- Carries the two front guides of a lifting deck on top of a welded steel frame, and two supports of a cover.
- Datum: x from the frame's centre line, y rearwards from the mid-plane of a 4 mm bulkhead.
- It lies on the level top edges of that bulkhead and of two 4 mm side walls, whose outer faces are at x = ±184.
- Guide bushes at (±135, 28): body 45 mm, flange 74 mm, four M6 screws on a 60 mm circle. Their axes must be parallel and upright.
- M5 standoffs for the cover at (±72, -1), with studs 7 mm long.
- Each guide brings a moment of up to 280 N m about the x axis.
- The lift is lowered past it later. Keep free |x| < 80 where y > 70, and |x| < 50 where y > 43.
- A sheet housing slides on from the front later. Its inside slants from (±168, -21) to (±184, -3); stay clear of it.
- Indoors, dry. 300 a year.

The guides' moment ends in this piece, so it is 8 mm S355, laser-cut and welded along walls and bulkhead. A moment of 280 N m pulls about 2.2 kN on each of a flange's two far screws, which M6 threads in this plate can take.

Welding would pull finished bores out of line. The two 76 mm seats are therefore faced 1 mm deep, and the 45 mm holes bored and the threads cut, in the welded frame. That leaves 7 mm under the flanges. A 0.5 mm chamfer leads the bushes in.

The outline is a U. Its two legs reach back to y = 70 round the guides and leave a 4 mm rim beside each seat. Between them a bar 26 mm wide runs over the bulkhead and takes the M5 threads. The opening, 186 mm wide, lets the lift pass. The front corners are cut off, about 4 mm clear of the housing.

The two M5 holes stand over the bulkhead's top edge. A plain edge would stop the tap with its lead, two to three threads of 0.8 mm, still in the plate: that leaves 6.4 mm of full thread at best, for a 7 mm stud. The bulkhead's designer is therefore asked for two notches in that edge, 12 mm wide and 6 mm deep, at x = ±72. The welds stop at the notches, and the M5 threads run through all 8 mm. Drilling on into the edge would not do: it is 4 mm thick and its middle lies 1 mm off the holes' axes, so a 4.2 mm drill would break out of its front.

The part in CadQuery (millimetres):

```python
"""Front shelf. Carries two guide bushes on faced seats, and two lid posts; open in the middle.

The bulkhead's mid-plane lies at y = -208 here, and the shelf's underside at z = 0.
"""

import math
import cadquery as cq

SIDES = (-1, 1)
THICK = 8
LEAD_IN = 0.5
SHELF_SKIM = 1
TUB_X = 184
JACK_X = 143
GUIDE_OFFSET = 8
GUIDE_AT = (JACK_X - GUIDE_OFFSET, -180)
GUIDE_OD = 45
GUIDE_FLANGE = 74
GUIDE_PCD = 60
GUIDE_SEAT = GUIDE_FLANGE + 2
LID_POST_AT = (72, -209)


def mirrored(at):
    """A place on the left side, and its twin on the right."""
    return [(s * at[0], *at[1:]) for s in SIDES]


def ring(pcd, angles=(45, 135, 225, 315), centre=(0, 0)):
    return [(centre[0] + pcd / 2 * math.cos(math.radians(a)), centre[1] + pcd / 2 * math.sin(math.radians(a))) for a in angles]


half = [(168, -222), (TUB_X, -205), (TUB_X, -138), (93, -138), (93, -196)]
guides = mirrored(GUIDE_AT)

shelf = (
    cq.Workplane("XY")
    .polyline(half + [(-x, y) for x, y in half[::-1]])
    .close()
    .extrude(THICK)
)

# Outer corners, then the corners of the open middle
shelf = shelf.edges("|Z").filter(lambda e: abs(e.Center().x) > 100).fillet(4)
shelf = shelf.edges("|Z").filter(lambda e: abs(e.Center().x) < 100).fillet(8)

# Guide bores with their faced seats, guide screws and lid posts
shelf = (
    shelf.faces(">Z")
    .workplane(origin=(0, 0, 0))
    .pushPoints(guides)
    .cboreHole(GUIDE_OD, GUIDE_SEAT, SHELF_SKIM)
    .pushPoints([p for guide in guides for p in ring(GUIDE_PCD, centre=guide)])
    .hole(6)
    .pushPoints(mirrored(LID_POST_AT))
    .hole(5)
)

# Lead-in at the top of each guide bore
shelf = (
    shelf.edges("%CIRCLE")
    .filter(lambda e: abs(e.radius() - GUIDE_OD / 2) < 0.01 and e.Center().z > THICK / 2)
    .chamfer(LEAD_IN)
)

result = shelf
```
